- Makes the side thrust that holds a micro helicopter's heading: at least 0.21 N.
- Motor: gives 1 mN m at 41,000 rpm, and 55,000 rpm unloaded.
- Shaft: 1 mm round, plain; 3 mm of it is free for the hub. The hub's inner face lies 2.4 mm from the motor's holder.
- The propeller is on the helicopter's right, with the motor to its left. Thrust acts toward the motor. Seen with the shaft level and the nose forward, the upper blade moves rearward.
- The main rotor's tips pass 38 mm ahead of the shaft, so keep within 60 mm across.
- It must push on by hand without glue, always to the same depth, and survive touching grass.
- 20,000 a year, plus spares.

Grass strikes call for a tough material, so I use unfilled nylon, moulded in one piece with the parting along the blades' chords.

Two blades span 40 mm. The chord is 7 mm near the hub and 5 mm at the tip, and the angle falls from 24° to 17° as the blade's speed rises. I estimate 0.27 N at the motor's 1 mN m; a thrust test must confirm it.

Each blade weighs about 0.09 g, centred 10.5 mm out. At 41,000 rpm it pulls 17 N on 3.2 mm² at the hub, or about 5.5 MPa. At the free speed that rises to 10 MPa, still low for nylon.

The hub is 3.6 mm across and 3 mm long, with a 0.95 mm bore that grips the shaft. A cap of 0.8 mm closes the outer end, so the shaft bottoms in it and the depth is always the same. A lead-in on the motor's side starts the shaft.

CAD program (FreeCAD, mm):

```python
"""Tail propeller. Origin in the middle of the 3 mm hub; the motor lies toward +y, the nose toward +x, and z is up."""

from math import radians, sqrt, tan

import FreeCAD as App
import Part
from FreeCAD import Vector

PRESS = 0.05
LEAD_IN = 0.3
TAIL_SHAFT = 1
PROP_D = 40
PROP_HUB = (3.6, 3)
PROP_CAP = 0.8
PROP_ROWS = ((1, 2.6, 1.2, 26), (5, 7, 1, 24), (PROP_D / 2, 5, 0.8, 17))  # radius, chord, thickness, angle


def aerofoil(plane, lead, trail, thick, land=0.4):
    """A symmetric four-digit section along the plane's x, with a land at its trailing edge."""
    height = lambda t: 5 * (thick - 0.3 * land) * (0.2969 * sqrt(t) - 0.126 * t - 0.3516 * t**2 + 0.2843 * t**3 - 0.1036 * t**4) + land / 2 * t
    steps = (0.02, 0.08, 0.2, 0.38, 0.58, 0.8, 1)
    upper = [Vector(lead + (trail - lead) * t, height(t), 0) for t in steps]
    points = [*upper[::-1], Vector(lead, 0, 0), *[Vector(p.x, -p.y, 0) for p in upper]]
    curve = Part.BSplineCurve()
    curve.interpolate(Points=points, Parameters=[*[-sqrt(t) for t in steps[::-1]], 0.0, *[sqrt(t) for t in steps]])
    wire = Part.Wire([curve.toShape(), Part.LineSegment(points[-1], points[0]).toShape()])
    wire.Placement = plane
    return wire


def lead_in(at, into, d):
    """The chamfer at the mouth of a bore."""
    return Part.makeCone(d / 2 + LEAD_IN, d / 2 - 0.05, LEAD_IN + 0.05, at, into)


def prop_section(row, turn):
    """The plane of a propeller section: the axis is y, the chord runs from the leading edge along the plane's x."""
    radius, _, _, angle = row
    blade = App.Placement(Vector(0, 0, 0), App.Rotation(Vector(0, 1, 0), turn))
    return blade * App.Placement(Vector(0, 0, radius), App.Rotation(Vector(0, 0, 1), -angle))


def prop_chord(row):
    """Leading and trailing edge: from 5 mm out the leading edge is straight, 2 ahead of the axis; it draws in toward the hub."""
    lead = -min(row[1] / 2, 2)
    return lead, lead + row[1]


d, length = PROP_HUB
mouth = Vector(0, length / 2, 0)
forward = Vector(0, -1, 0)

blades = [
    Part.makeLoft([aerofoil(prop_section(row, turn), *prop_chord(row), row[2]) for row in PROP_ROWS], True, True)
    for turn in (0, 180)
]
hub = Part.makeCylinder(d / 2, length, mouth, forward)
cap = Part.makeCone(d / 2, d / 2 - PROP_CAP * tan(radians(30)), PROP_CAP, Vector(0, -length / 2, 0), forward)
propeller = hub.multiFuse([cap, *blades]).removeSplitter()

bore = Part.makeCylinder((TAIL_SHAFT - PRESS) / 2, length, mouth, forward)  # the shaft bottoms in it
propeller = propeller.cut(bore).cut(lead_in(mouth, forward, TAIL_SHAFT - PRESS))

result = propeller.removeSplitter()
Part.show(result)
```
